Job: keep a plastic hatch cover from bowing between its screws, so that its gasket stays squeezed. The cover is white ASA, about 2.7 mm thick, on a boat's foredeck.

Measured from the cover's middle:
- four screws at 120 aft, ±97, and 120 forward, ±89;
- the opening below: 300 long, 182 wide aft and 162 forward, corners 14. The cover's underside lies 4 mm above the deck;
- a sponge gasket, 6 mm wide and 6 mm thick when free, runs round the opening and is squeezed to 4 mm at the screws. It pushes up with about 0.2 N per mm of length, and should keep at least 20% squeeze everywhere;
- 28 mm is free under the cover.

The piece must drop into the opening without touching as the cover goes on. Spray, sun on the cover. 120 a year.

The gasket pushes hardest against stiffness along the sides, where the screws stand 240 mm apart. A flat 2.7 mm cover can't hold that line, so I bond a ring under it, close inside the gasket. It is ABS, which glues well to ASA, routed in one piece from 20 mm sheet, so there are no corner joints.

Depth is what counts. A bar about 12 wide and 20 deep has 12 x 20³ / 12 = 8,000 mm⁴. Under 0.2 N/mm over 240 mm, with no help from the cover, it bows by about 0.5 mm. The gasket then keeps 1.5 of its 2 mm, or 25%. At 10 mm depth the ring would be eight times as limp; even though the sponge pushes less as it relaxes, the squeeze would fall to about 11%, well under the 20% asked.

Outside, the ring is 292 long and 174 to 154 wide, which leaves 4 mm to the opening all round. The 20 mm depth stays inside the free 28.

The part in build123d (millimetres):

```python
"""Hatch stiffener. Bonded under the fore hatch, it keeps the gasket squeezed between the screws."""

from build123d import *

STIFFENER_H = 20
STIFFENER, STIFFENER_OPENING = (292, 174, 154, 18), (268, 149, 131, 6)


def trapezium(length, aft, fore, radius, grow=0):
    """A panel's or hatch's outline about its middle, narrower at one end."""
    with BuildSketch() as outline:
        x, a, f = length / 2 + grow, aft / 2 + grow, fore / 2 + grow
        Polygon((-x, -a), (x, -f), (x, f), (-x, a), align=None)
        fillet(outline.vertices(), radius + grow)
    return outline.sketch


with BuildPart() as stiffener:
    extrude(trapezium(*STIFFENER), amount=-STIFFENER_H)
    extrude(trapezium(*STIFFENER_OPENING), amount=-STIFFENER_H, mode=Mode.SUBTRACT)

result = stiffener.part
```
